Needed: the arm that carries one motor of a racing quadcopter, 4,000 a year. Datum: craft centre, x along the arm, in mm.

- Root: clamped between two flat plates as far as x = 39.5, by M3 screws through (21.45, -2.25) and (33.35, -0.66). The arm lies 51° off the craft's long axis, and its neighbours start at the long and cross axes.
- The other diagonal needs the mirror image; one stocked shape should serve both.
- Motor at x = 115: M3 screws from below on a cross at 45° to the arm, 16 apart on one line and 19 on the other. A screw head 3.8 in diameter stands 1.7 below the motor's foot and turns.
- The motor's spinning bell is 28 in diameter. Motor and propeller weigh 41 g and lift 9 N.
- Three wires, 5.8 wide together, lie on top.
- Arms hit the ground and get replaced, so they must be cheap and light.

Phenolic laminate suits a cheap, light spare, routed from 5 mm sheet with its fibres along the arm. The beam is 10 mm wide, which carries the wires, and 12 mm at the root.

The weakest loaded section is at the outer root screw: 9 N × 81.7 mm over 36.2 mm³ is 20 MPa, against about 100 MPa for the sheet. The tip rises about 1.8 mm at full thrust, which is the price of this material.

A flat arm can simply be turned over for the other diagonal. That swaps the motor's 16 and 19 mm lines, so each hole is a slot that takes both. The root is mitred 0.05 mm short of the craft's two axes, so the four arms butt together.

A 7 mm hole clears the turning screw head. The nose reaches 20.5 mm past the motor's axis, 6.5 mm beyond the bell, so a flat obstacle meets it before the bell.

The model, in CadQuery:

```python
"""Arm. Along x from the craft's centre. It is turned over for the other diagonal."""

from math import cos, radians, sin, tan
import cadquery as cq

M3_CLEAR = 3.2
WHEELBASE = 230.0
ARM_ANGLE = 51.0  # from the long axis
MOTOR_R = WHEELBASE / 2
CORNERS = [(-1, -1), (1, -1), (1, 1), (-1, 1)]  # rotors 1 to 4: rear right, front right, front left, rear left
ARM_T = 5.0
STACK_PITCH = 30.5  # the standard flight-stack pattern, M3
ARM_BOLT = (21.5, 25.5)
STACK_HOLES = [(sx * STACK_PITCH / 2, sy * STACK_PITCH / 2) for sx, sy in CORNERS]
ARM_W, ARM_ROOT_W, ARM_NOSE = 10.0, 12.0, 20.5
ARM_BUTT = 0.05  # gap of each mitre from the centre lines
ARM_RELIEF_D = 7.0  # under the shaft's end
MOTOR_PATTERN = (16.0, 19.0)  # the standard M3 cross of 22xx motors
LOBE_END = 39.5
WRAP_FROM = 43.0


def outline(corners):
    """A wire through corners (x, y, radius), each rounded by its radius."""
    face = cq.Face.makeFromWires(cq.Wire.makePolygon([cq.Vector(x, y, 0) for x, y, _ in corners], close=True))
    for x, y, radius in corners:
        if radius:
            corner = min(face.Vertices(), key=lambda v: (v.Center() - cq.Vector(x, y, 0)).Length)
            face = face.fillet2D(radius, [corner])
    return cq.Workplane("XY").newObject([face.outerWire()]).toPending()


def both_sides(half):
    """The corners of a left half, from tail to nose, completed by their mirror image."""
    return [(x, -y, radius) for x, y, radius in half] + half[::-1]


def turned(x, y, angle):
    return x * cos(radians(angle)) - y * sin(radians(angle)), x * sin(radians(angle)) + y * cos(radians(angle))


half, root = ARM_W / 2, ARM_ROOT_W / 2
slope, tip = tan(radians(ARM_ANGLE)), 3.0
mitre = lambda y: (y * slope + ARM_BUTT / cos(radians(ARM_ANGLE)) if y > 0 else -y / slope + ARM_BUTT / sin(radians(ARM_ANGLE)), y, 0.5)
side = [(LOBE_END - 6, root, 40), (WRAP_FROM - 1, half, 30), (MOTOR_R - 18, half, 16), (MOTOR_R - 8.5, 11.0, 3), (MOTOR_R - 0.5, 9.6, 22),
        (MOTOR_R + 7.5, 11.0, 3), (MOTOR_R + 13, 7, 12), (MOTOR_R + ARM_NOSE, 4.2, 5)]

arm = outline([mitre(-tip), mitre(-root)] + both_sides(side) + [mitre(root), mitre(tip / slope ** 2)]).extrude(ARM_T)
motor = cq.Workplane("XY", origin=(MOTOR_R, 0, 0))
slots = (
    motor.polarArray(sum(MOTOR_PATTERN) / 4, 45, 360, 4)
    .slot2D((MOTOR_PATTERN[1] - MOTOR_PATTERN[0]) / 2 + M3_CLEAR, M3_CLEAR)
    .extrude(ARM_T)
)
relief = cq.Workplane("XY", origin=(MOTOR_R, 0, 0)).circle(ARM_RELIEF_D / 2).extrude(ARM_T)
window = outline([(MOTOR_R + 8.5, -3.6, 1.3), (MOTOR_R + 17, 0, 1.7), (MOTOR_R + 8.5, 3.6, 1.3)]).extrude(ARM_T)
bolts = (
    cq.Workplane("XY")
    .pushPoints([turned(*hole, -ARM_ANGLE) for hole in (STACK_HOLES[2], ARM_BOLT)])
    .circle(M3_CLEAR / 2)
    .extrude(ARM_T)
)

result = arm.cut(slots).cut(relief).cut(window).cut(bolts)
```
